- Barrel of the pulling cylinder that balances a robot's arm: 215 bar, 315 at the bursting disc, 36 kN.
- Datum: tail bearing's centre; z along the barrel, mm.
- Tail eye: flat at z 48, with a Ø56.9 spigot 4 long. Permanent joint.
- Piston: Ø56, travels between z 63 and 341; its seal never goes below z 69. Oil is on the far side only; the near side breathes through an M5 filter facing −x.
- Manifold, slid on from the far end: Ø72.3 from z 319, Ø68 from z 329 to 375. It takes oil from a ring groove at z 349, and is clocked by a 6 mm key at +x.
- Gland: M60 × 1.5 from z 353 to 363, then Ø62 with an O-ring at z 370. Its collar clamps the manifold at z 375.
- Splashes and dust; 2,000 a year.

I start from drawn S355 tube, 72 mm outside, which welds well. With a 56 mm bore the wall is 8 mm, and 215 bar gives 87 MPa at the bore.

- The tail end is bevelled 6.5 mm and welded right through: 36 kN on 1,520 mm² is 24 MPa. The bore is relieved to Ø57 as far as z 67, so the piston's seal never runs near the seam. Honing follows welding.
- The far end steps down to Ø68, and the shoulder at z 329 stops the manifold. Two O-rings straddle two 7 mm ports.
- Inside, a ramp leads the piston's seal in past the ports.
- The barrel ends at z 374.5, 0.5 short, so the gland clamps the manifold and not the barrel.

The weak spot is the outer O-ring groove over the thread, where 2.4 mm remain. Unsupported it would see 21.5 × 30 / 2.4 = 270 MPa, and at 315 bar 390 MPa, which is beyond the yield of S355. It relies on the manifold's bore, 0.03 mm away, to back it, and wants a pressure test.

CAD program (CadQuery, mm):

```python
"""Cylinder barrel."""

import cadquery as cq

PLAY = 0.06
BORE = 56
EYE_FLAT = 48
MANIFOLD_Z = 319
BARREL_END = 375
PORT_Z = 349
BARREL_D = 72
RELIEF_D = BORE + 1
RELIEF_END = 67
WELD_BEVEL = 6.5
BARREL_RINGS = (PORT_Z - 12, PORT_Z + 12)
BARREL_SHOULDER = MANIFOLD_Z + 10
GLAND_Z = 353
LAND_D = 68 - PLAY
EDGE = 0.5  # chamfer on each open corner
KEY_WIDTH, KEY_DEPTH, KEY_LENGTH = 6, 3, 14

# Contours as points (diameter, z)
outer = [
    (BARREL_D - 2 * WELD_BEVEL, EYE_FLAT),
    (BARREL_D, EYE_FLAT + WELD_BEVEL),
    (BARREL_D, BARREL_SHOULDER - EDGE),
    (BARREL_D - 2 * EDGE, BARREL_SHOULDER),
    (LAND_D, BARREL_SHOULDER),
]
for z in BARREL_RINGS:
    outer += [
        (LAND_D, z - 1.35 - EDGE),
        (LAND_D - 2 * EDGE, z - 1.35),
        (64.8, z - 1.35),
        (64.8, z + 1.35),
        (LAND_D - 2 * EDGE, z + 1.35),
        (LAND_D, z + 1.35 + EDGE),
    ]
outer += [
    (LAND_D, BARREL_END - 0.5 - EDGE),
    (LAND_D - 2 * EDGE, BARREL_END - 0.5),
]

inner = [
    (RELIEF_D + 0.6, EYE_FLAT),
    (RELIEF_D, EYE_FLAT + 0.3),
    (RELIEF_D, RELIEF_END),
    (BORE, RELIEF_END + 1),
    # a ramp for the piston's seal, and a relief under the ports
    (BORE, 342),
    (58.5, 345.5),
    (61, 345.5),
    (61, GLAND_Z),
    # M60 x 1.5, and the bore for the gland's O-ring
    (60, GLAND_Z),
    (60, 364),
    (62, 365),
    (62, BARREL_END - 2.5),
    (63.2, BARREL_END - 0.5),
]

barrel = (
    cq.Workplane("XZ")
    .polyline([(d / 2, z) for d, z in outer + inner[::-1]])
    .close()
    .revolve(360, (0, 0, 0), (0, 1, 0))
)

# the key that lines the manifold up with the oil ports
key = (
    cq.Workplane(cq.Plane(origin=(BARREL_D / 2 - KEY_DEPTH, 0, MANIFOLD_Z), xDir=(0, 0, 1), normal=(1, 0, 0)))
    .slot2D(KEY_LENGTH, KEY_WIDTH)
    .extrude(KEY_WIDTH)
)

# oil ports
ports = cq.Workplane("YZ", origin=(0, 0, PORT_Z)).circle(7 / 2).extrude(BARREL_D / 2, both=True)

# the dry side breathes and drains through a filter under the barrel
breather = cq.Workplane("YZ", origin=(0, 0, RELIEF_END - 3)).circle(5 / 2).extrude(-BARREL_D)

result = barrel.cut(key).cut(ports).cut(breather)
```
